- Datum: this part's outer end, z = 0; z points inward along a lid's pivot axis.
- It holds a pivot pin rigidly on the rim of a table dish.
- Pin: its 8 mm head tightens on z = 0. An M3 x 0.5 thread runs from z = 4.6 to 11.6, and a plain 2.35 mm nose runs on to z = 16.5.
- Seat: a cradle of 3.05 mm radius, from about z = 4 to 10.5, to which this part is fixed.
- Lid: its eye begins at z = 12.25 and turns; it must not be clamped.
- The pin is taken out now and then so that the lid can be polished.
- Load: 13 N across the pin at z = 14.4.
- Made in 40,000 a year; visible, silver look.

This is a small round part with a thread, so it is turned, drilled, tapped and parted in one chucking from free-cutting brass rod, which also solders well.

The cradle sets the diameter at 6 mm. The length is 12 mm, which stops 0.25 mm short of the lid's eye.

The load acts beyond the inner end, so the thread belongs there: it fills the last 6 mm, two diameters. The first 6 mm is opened to 3.4 mm. The pin then slides halfway in before it has to be turned, and there is less to tap. The wall is still 1.3 mm.

The outer end is faced square, because the pin's head tightens against it. Both outer edges are broken by 0.2 mm.

The part in CadQuery (millimetres):

```python
"""Sleeve. z = 0 is the outer end, which the pin's head seats on."""

import cadquery as cq

SLEEVE_D = 6
SLEEVE_L = 12
THREAD = 3
CLEAR_D = 3.4
CLEAR_L = 6
BREAK = 0.2

sleeve = (
    cq.Workplane("XY")
    .circle(SLEEVE_D / 2)
    .extrude(SLEEVE_L)
    .edges("%CIRCLE")
    .chamfer(BREAK)
    .faces("<Z")
    .workplane(origin=(0, 0, 0))
    .cboreHole(THREAD, CLEAR_D, CLEAR_L)
)

result = sleeve
```
